- Two of these hold a transformer's neutral busbar behind and above the rear upper frame beam, each through an insulating stand-off.
- Beam: steel, 50 mm deep, with a level top and edges rounded to 9 mm.
- Stand-off: 36 mm round end, on a vertical seat 25 mm behind the beam's rear face. Its axis is level and 45 mm above the beam's top.
- An M10 bolt enters the stand-off from the front, over a 30 mm washer. It must be reachable with a spanner.
- Load: half of a 1.3 kg copper bar, centred 62.5 mm behind the seat, plus handling of the neutral cable.
- Yearly need: 600. No press tool may be made for it.

The seat hangs 25 mm behind the beam and faces rearward, so an angle is the simplest link. I laser cut it from 5 mm S235, bend it once and weld its sole to the beam. Neither step needs its own tool.

- **Sole:** 60 mm long, of which 35 mm lies over the beam and 25 mm reaches back to the seat.
- **Upright:** 40 mm wide and 65 mm high. Around the 11 mm hole it backs the whole 36 mm end of the stand-off, with 2 mm to spare at the sides and top.
- **Bend:** the inside radius is 5 mm, one sheet thickness. The curve ends 10 mm up, well below the washer, whose lower edge is at 30 mm.
- **Strength:** half the bar weighs 6.5 N and acts 87.5 mm behind the beam. The beam's rounded edge leaves the sole unsupported for 9 mm more, so the lever is 96.5 mm. That is 0.63 N m on a section of 167 mm³, or 3.8 MPa, which leaves ample reserve for handling the cable.

CAD program (FreeCAD, mm):

```python
"""Neutral bracket. An angle whose heel is the origin."""

from math import radians, sin
import FreeCAD as App
import Part
from FreeCAD import Vector

FOOT_H = 40
FOOT_PAD_T = 2
SADDLE_H = 20
CLAMP_H = 100
LOWER_Z = FOOT_H + FOOT_PAD_T + SADDLE_H
UPPER_Z = LOWER_Z + 800
TOP_Z = UPPER_Z + CLAMP_H
CLEAR = {6: 6.6, 8: 9, 10: 11, 12: 13.5}  # clearance holes
BAR_T = 5
BRACKET_L = 60
BRACKET_W = 40
NEUTRAL_Z = TOP_Z + 45

hole_h = NEUTRAL_Z - TOP_Z
top = hole_h + BRACKET_W / 2
bend = 1.5 * BAR_T  # radius of the centre line
outer = bend + BAR_T / 2
inner = bend - BAR_T / 2


def point(y, z):
    """A point of the side profile."""
    return Vector(-BRACKET_W / 2, y, z)


def bend_middle(radius):
    """The middle of the bend's arc with this radius."""
    d = radius * sin(radians(45))
    return point(-outer + d, outer - d)


profile = Part.Wire([
    Part.LineSegment(point(-BRACKET_L, 0), point(-outer, 0)).toShape(),
    Part.Arc(point(-outer, 0), bend_middle(outer), point(0, outer)).toShape(),
    Part.LineSegment(point(0, outer), point(0, top)).toShape(),
    Part.LineSegment(point(0, top), point(-BAR_T, top)).toShape(),
    Part.LineSegment(point(-BAR_T, top), point(-BAR_T, outer)).toShape(),
    Part.Arc(point(-BAR_T, outer), bend_middle(inner), point(-outer, BAR_T)).toShape(),
    Part.LineSegment(point(-outer, BAR_T), point(-BRACKET_L, BAR_T)).toShape(),
    Part.LineSegment(point(-BRACKET_L, BAR_T), point(-BRACKET_L, 0)).toShape(),
])
bracket = Part.Face(profile).extrude(Vector(BRACKET_W, 0, 0))
hole = Part.makeCylinder(CLEAR[10] / 2, BAR_T + 2, Vector(0, -BAR_T - 1, hole_h), Vector(0, 1, 0))

result = bracket.cut(hole)
Part.show(result)
```
